- Purpose: the point where an installer connects a gas line to the outlet end of a gas panel.
- Datum: sealing plane, on the axis; distances run back towards the panel.
- Connection: 1/4-inch face seal. A bead on a 7.85 mm circle, 0.4 mm high, presses on a metal gasket. The installer's split 9/16-18 nut closes round an 8.9 mm neck and pulls on the back of a 12.65 mm collar.
- For transport, a soft cap snaps over that collar and grips behind it, 4.8 mm back.
- Panel side: 6 x 0.8 mm tube, butt-welded 25 mm back. The orbital welder needs 6 mm of straight end.
- The panel's deck ends 26.5 mm back and lies 9.5 mm below the axis. The nut must stay clear of it.
- Pressure: vacuum to 10 bar, with O2, CF4 or nitrogen. No lubricant, and no leak above 1e-9 mbar l/s.
- Yearly need: 2,700.

Every surface of this part is round about one axis, so I turn it from 316L bar. The bead, head and collar can then be cut true to each other, which an even squeeze on the gasket depends on.

The front follows the face-seal standard: a rounded bead standing 0.4 mm proud, an 11.4 mm head and the 12.65 mm collar. The collar's back is square and stands 1.9 mm above the neck all round, which gives the split nut its shoulder and the cap its edge. The 8.9 mm neck runs to 14 mm back and then tapers to 6 mm.

From 16 to 25 mm the gland is plain 6 mm tube. That gives 9 mm of straight end where the welder needs 6. The whole gland stands outside the deck's edge, so the nut can't foul it.

The bore is 4.6 mm throughout. At the weld this leaves a 0.7 mm wall against the tube's 0.8 mm. Strength is ample, 1.0 x 4.6 / (2 x 0.7) = 3.3 MPa at 10 bar, but the weld between unequal walls still has to be tested.

The model, in build123d:

```python
"""Outlet gland."""

from build123d import *

BORE = 4.6
TUBE_D = 6
BEAD, BEAD_H, GLAND_HEAD, COLLAR, COLLAR_END, GLAND_NECK = 7.85, 0.4, 11.4, 12.65, 4.8, 8.9
OUTLET_L = 25


def outline(*points):
    """Half section of a turned piece, from (diameter, z) or (diameter, z, corner radius)."""
    with BuildSketch(Plane.XZ) as half:
        Polygon(*[(p[0] / 2, p[1]) for p in points], align=None)
        for d, z, r in [p for p in points if len(p) == 3]:
            fillet(half.vertices().sort_by_distance((d / 2, z))[0], r)
    return half.sketch.faces()


length = OUTLET_L

with BuildPart() as body:
    revolve(outline((BORE, -length), (TUBE_D, -length), (TUBE_D, -16), (GLAND_NECK, -14), (GLAND_NECK, -COLLAR_END),
                    (COLLAR, -COLLAR_END), (COLLAR, -2.5), (GLAND_HEAD, -2), (GLAND_HEAD, -BEAD_H), (BEAD + 1.2, -BEAD_H),
                    (BEAD + 0.4, 0, BEAD_H), (BEAD - 0.4, 0, BEAD_H), (BEAD - 1.2, -BEAD_H), (BORE, -BEAD_H)))

result = body.part
```
